A slide rule's moving bar needs light, steady side pressure so that it keeps its setting. One spring at each end provides it, 100,000 springs a year.

Depths are from the moving bar's edge in its central position. The spring sits in a pocket in the fixed bar next to it: floor 1.64 mm deep, 11 mm long, open toward the moving bar through a mouth 6.2 mm wide. Behind the mouth's lips 1.1 mm of that depth is free. The pocket runs right through the bar's 2.5 mm thickness, and plates cover its floor side above and below.

In use the moving bar rests 0.04 mm further away, and there the spring must press with 3 to 3.5 N. The bar slides along the spring in grease and at times leaves it altogether. The spring must then stay in its pocket and stand no more than 0.35 mm proud, or the returning bar will catch it.

A bowed leaf fits a pocket this shallow; a coil wouldn't. It is stamped and formed from 0.18 mm spring steel strip, 2.3 mm high, so its tips have 0.2 mm of freedom between the plates.

As fitted it has a 2 mm flat crown against the bar and two legs at 22° down to the floor. The bends have a 1 mm inner radius, over five thicknesses, so hard strip doesn't crack. Tip to tip it is 9.7 mm, which puts each tip about 1.7 mm behind a lip. That keeps it in when the bar is away.

On that span the leaf gives about 12 N/mm. The legs are formed about 4.5° steeper than they sit, so the idle crown stands 0.31 mm proud with its tips on the floor. Grease has to hold them there: a loose leaf can rise about 0.1 mm more before its legs meet the lips, which is to be tested. In use it is pressed back 0.27 mm, for 3.2 N. The stress at the crown is then 3.2 × 9.7 / 4 over 0.0124 mm³, about 625 MPa, which hard strip stands.

The part in CadQuery (millimetres):

```python
"""Slide spring."""

from math import cos, radians, sin
import cadquery as cq

RUNNING_GAP = 0.08  # both seams together
LEAF_T, LEAF_R = 0.18, 1
POCKET_DEPTH = 1.6
SLIDE_LEAF = (2, 22, POCKET_DEPTH + RUNNING_GAP / 2, 2.3)


def leaf_leg(angle, depth):
    """The straight length of a leg whose tip reaches the floor of its seat."""
    a = radians(angle)
    return (depth - (LEAF_R + LEAF_T) * (1 - cos(a)) - LEAF_T * cos(a)) / sin(a)


def leaf(crown, angle, depth, height):
    """A bowed leaf as fitted: its crown bears on y = 0, its tips on y = -depth."""
    leg = leaf_leg(angle, depth)

    def bend(radius, turn):
        a = radians(turn)
        return (crown / 2 + radius * sin(a), radius * cos(a) - LEAF_R - LEAF_T)

    return (
        cq.Workplane("XY")
        .moveTo(0, -LEAF_T)
        .lineTo(0, 0)
        .lineTo(crown / 2, 0)
        .threePointArc(bend(LEAF_R + LEAF_T, angle / 2), bend(LEAF_R + LEAF_T, angle))
        .polarLine(leg, -angle)
        .polarLine(LEAF_T, -angle - 90)
        .polarLine(leg, 180 - angle)
        .threePointArc(bend(LEAF_R, angle / 2), bend(LEAF_R, 0))
        .close()
        .extrude(height / 2, both=True)
        .mirror("YZ", union=True)
    )


result = leaf(*SLIDE_LEAF)
```
